When a drone's folding arm is locked open, it is pressed against a springy stop that keeps it free of play. Two of these parts share that job on each of four arms.

- They sit on a 9.96 mm steel pivot, one on each side of a 17 mm thick lever, between bracket cheeks 45 mm apart.
- Each face of the lever has a recess round the pivot, 13 mm across and 2.2 mm deep.
- With the arm locked, a flat pad on it lies parallel to the pivot, 9.0 mm from its axis, and runs from the lever to 1.1 mm short of the cheek.
- The locked arm should press each part with roughly 800 N, as a spring.
- They must stay on the lever while it is slid between the cheeks.
- Outdoors, oil and rain; a worn one is replaced.
- 800 a year.

To act as a stiff spring in so little room, the part is solid polyurethane of 95 Shore A. It is round, so it is turned from rod.

At 20 mm outside, it reaches 1.0 mm past the pad's locked position. That squeezes a 5 mm wall by a fifth; the resulting force is an estimate to be tested, and the latch can be adjusted to it. The body is 13.8 mm high in a 14 mm space, so it bears on the pad over nearly the whole height yet slips between the cheeks.

A spigot 13 mm across and 2 mm high sits in the lever's recess and holds the bush there during assembly. The bore is 10.04 mm, free on the pivot. Small chamfers at the outer end ease it past the cheek.

The part in build123d (millimetres):

```python
"""Stop bush. Polyurethane, 95 Shore A. Its spigot, below z = 0, keeps it on the lever while that goes between the cheeks."""

from build123d import *

LEAD_IN = 0.5  # chamfer at the mouth of a bore
BRACKET_H = 60
CHEEK = 7.5
PIVOT_D = 10
GAP_H = BRACKET_H - 2 * CHEEK
LEVER_H = 17
STOP_D = 20
STOP_SPIGOT = 13
STOP_SPIGOT_H = 2


def outline(corners, plane=Plane.XY):
    """A face through corners (x, y, radius)."""
    with BuildSketch() as sketch:
        Polygon(*[c[:2] for c in corners], align=None)
        for x, y, radius in corners:
            if radius:
                fillet(sketch.vertices().sort_by_distance((x, y, 0))[0], radius)
    face = sketch.face()
    return plane * (face if face.normal_at().Z > 0 else -face)


def turned(profile):
    """A solid of revolution about z through (radius, z)."""
    with BuildPart() as part:
        revolve(outline([(r, z, 0) for r, z in profile], Plane.XZ), Axis.Z)
    return part.part


STOP_H = (GAP_H - LEVER_H) / 2 - 0.2

r, bore = STOP_D / 2, PIVOT_D / 2 + 0.02

result = turned([(bore, -STOP_SPIGOT_H), (STOP_SPIGOT / 2, -STOP_SPIGOT_H), (STOP_SPIGOT / 2, 0), (r, 0), (r, STOP_H - LEAD_IN), (r - LEAD_IN, STOP_H),
               (bore + LEAD_IN, STOP_H), (bore, STOP_H - LEAD_IN)])
```
